Between the turning spindle of a robot's forearm and its posable display hand stands this stub, seen by everyone and made five times a year. The spindle, with a 2 mm stop plate laid on it, offers a flat face from which a 9.9 mm spigot stands out 15 mm, and holes for three 3 mm screws 12.5 mm from the axis; on the axis, 98 mm ahead of that face, lies the centre of the wrist's 47 mm ball, whose tongue has a peg 11.85 mm thick, tilted 6° and reaching back 43.9 mm from that centre. The stub takes 0.76 N m of twist and about 0.8 N m of bending, and a leather cuff narrows round it to an opening of 54 mm, 49 mm ahead of the face.

It should look like part of a wooden hand, and the loads are small, so I turn it from beech and oil it.

A 10 mm hole, 16 mm deep, centres it on the spigot. Three wood screws carry the twist: 0.76 N m at 12.5 mm is 20 N each. Since the peg hole slants by 6°, the stub must not go on turned. I therefore space the screws unevenly, at 0° and 105° to each side, and it fits one way only.

The outside starts at 44 mm across, swells to 54 mm inside the cuff and tapers to 48 mm at the end, so the leather closes neatly on it. The front is hollowed to 23.9 mm radius, 0.4 mm clear of the ball, and ends 9 mm short of the ball's centre so that the wrist can bend.

The peg's hole runs 20.5 mm beyond the cup, which leaves some 35 mm of solid wood before the screw holes.

The part in build123d (millimetres):

```python
"""Wrist stub."""

import math
from build123d import *

CANT = 6  # the peg's hole slants by this angle against the stub's axis
WRIST_DRUM = (4.6, 12)
SPIGOT_HOLE = 10
SPIGOT_L = 15
STUB_SCREW_R, STUB_SCREW_ANGLES, STUB_PILOT = 12.5, (0, 105, -105), (2.1, 18)  # uneven, so that the hand fits one way only
STOP_PLATE_T = 2
STUB_START = WRIST_DRUM[1] + STOP_PLATE_T
STUB_PROFILE = [(22, 0), (22, 35), (27, 42), (24, 89)]  # radius, height
WRIST_BALL_Z, WRIST_BALL_R, WRIST_CUP_PLAY = 112, 23.5, 0.4
WRIST_JOINT = dict(cup=WRIST_BALL_R + WRIST_CUP_PLAY, eye=10.5, thick=8.8, dowel=12, grip=20, hole=5.1)
GLUE_ROOM = 0.5
TOP = (Align.CENTER, Align.CENTER, Align.MAX)
Z = Vector(0, 0, 1)


def frame(at=(0, 0, 0), z=Z, x=None):
    """The place at a point whose Z axis runs along z."""
    return Location(Plane(at, x_dir=x, z_dir=z))


def polar(radius, degrees):
    return radius * math.cos(math.radians(degrees)), radius * math.sin(math.radians(degrees))


def bore(d, depth):
    """A hole down the -Z of each current place."""
    Cylinder(d / 2, depth, align=TOP, mode=Mode.SUBTRACT)


def profile(points):
    """A half section (radius, height), to be revolved about Z."""
    with BuildSketch(Plane.XZ, mode=Mode.PRIVATE) as half:
        Polygon(*points, align=None)
    return half.sketch


STUB_SCREWS = [polar(STUB_SCREW_R, angle) for angle in STUB_SCREW_ANGLES]
BALL_IN_STUB = Pos(0, 0, WRIST_BALL_Z - STUB_START) * Rot(0, CANT, 0)  # the ball's centre, with Z along the slanting peg


def stub_outline():
    return profile([(0, 0), *STUB_PROFILE, (0, STUB_PROFILE[-1][1])])


with BuildPart() as stub:
    revolve(stub_outline(), Axis.Z)
    with Locations(BALL_IN_STUB):
        Sphere(WRIST_JOINT["cup"], mode=Mode.SUBTRACT)
        bore(WRIST_JOINT["dowel"], WRIST_JOINT["cup"] + WRIST_JOINT["grip"] + GLUE_ROOM)
    with Locations(frame(z=-Z)):
        bore(SPIGOT_HOLE, SPIGOT_L + 1)
    with Locations(*[frame(point, -Z) for point in STUB_SCREWS]):
        bore(*STUB_PILOT)

result = stub.part
```
